- Covers one side of the cutting head on a laser cutter and keeps sparks and fingers off the moving slide. One on the left and one on the right, 120 a year.
- Datum: the upright aluminium body behind the head, 300 wide. Its lower end is z = 0, its front face y = 0.
- Threads for fixing: M5 in each flank of the body, 30 behind its front face, at z = 35 and 335.
- A pleated cover begins 42 behind the front face.
- A hood above starts at z = 371. It is 304 wide over its outside, with its front 180 ahead of the body.
- The slide is 176 wide, and the head on it must stay reachable from the front for its window drawer and nozzle.
- The only loads are knocks by hand and starts at 10 m/s².

Sparks call for steel, and a light cover for thin sheet: 2 mm DC01, laser-cut, folded once and powder coated, about 1.6 kg.

The side lies on the body's flank, which brings the pair to 304 outside, level with the hood above. It runs 220 from front to back and ends flush with the body's rear, 2 short of the pleated cover. At the front it turns in by 55. That lip stiffens the free edge, which stands 210 ahead of the screws, and the two lips leave 194 open, more than the slide's width.

It is 370 high, from the body's lower end to 1 below the hood. The two holes are 35 from either end. With the piece symmetrical about its mid-height, the right cheek turned over is the left one, and the shop cuts a single blank.

The model, in build123d:

```python
"""Hood cheek, the right one. x runs from the head's middle, y to the rear from the nozzle's axis, z up from the floor: the body's front face lies at y = 100, its lower end at z = 965."""

from build123d import *

SKIN = 2
CLEAR = {3: 3.4, 4: 4.5, 5: 5.5, 6: 6.6, 8: 9, 10: 11, 12: 13.5, 16: 17.5, 24: 26}  # ISO 273 medium
SADDLE_HALF = 150
SADDLE_FACE = 140
Z_BODY_Z = (965, 1560)
HOOD_FRONT = -80
HOOD_SEAM = 1335
HOOD_GAP = 97
HOOD_SCREW_Y = 130
CHEEK_SCREW_Z = (1000, 1300)
X, Y, Z = Vector(1, 0, 0), Vector(0, 1, 0), Vector(0, 0, 1)
CUT = Mode.SUBTRACT


def seats(spots, up):
    return [Plane(origin=spot, z_dir=up).location for spot in spots]


def across(axis, at):
    """The sketch plane across an axis: (y, z) across x, (x, z) across y, (x, y) across z."""
    return Plane.YZ.offset(at) if axis == X else Plane.XZ.offset(-at) if axis == Y else Plane.XY.offset(at)


def rods(d, length, spots, way, mode=Mode.ADD):
    with Locations(*seats(spots, way)):
        Cylinder(d / 2, length, align=(Align.CENTER, Align.CENTER, Align.MIN), mode=mode)


def holes(d, depth, spots, way):
    rods(d, depth, spots, way, CUT)


def folded(axis, span, line, t, radius=None):
    """Sheet along a line, with its thickness to the line's left, bent at this inside radius or at one thickness."""
    radius = radius or t
    points = [Vector(*p) for p in line]
    lefts = [Z.cross(b - a).normalized() for a, b in zip(points, points[1:])]
    turns = list(zip([lefts[0], *lefts], [*lefts, lefts[-1]]))
    back = [p + (a + b) * (t / (1 + a.dot(b))) for p, (a, b) in zip(points, turns)]
    with BuildSketch(across(axis, span[0])) as section:
        with BuildLine():
            Polyline(*points, *back[::-1], close=True)
        make_face()
        for p, q, (a, b) in list(zip(points, back, turns))[1:-1]:
            outer, inner = (p, q) if a.cross(b).Z > 0 else (q, p)
            fillet(section.vertices().sort_by_distance(inner)[0], radius)
            fillet(section.vertices().sort_by_distance(outer)[0], radius + t)
    extrude(section.sketch, amount=span[1] - span[0], dir=axis)


out = SADDLE_HALF + SKIN
with BuildPart() as cheek:
    folded(Z, (Z_BODY_Z[0], HOOD_SEAM), [(HOOD_GAP, HOOD_FRONT), (out, HOOD_FRONT), (out, SADDLE_FACE)], SKIN)
    holes(CLEAR[5], SKIN, [(out, HOOD_SCREW_Y, z) for z in CHEEK_SCREW_Z], -X)

result = cheek.part
```
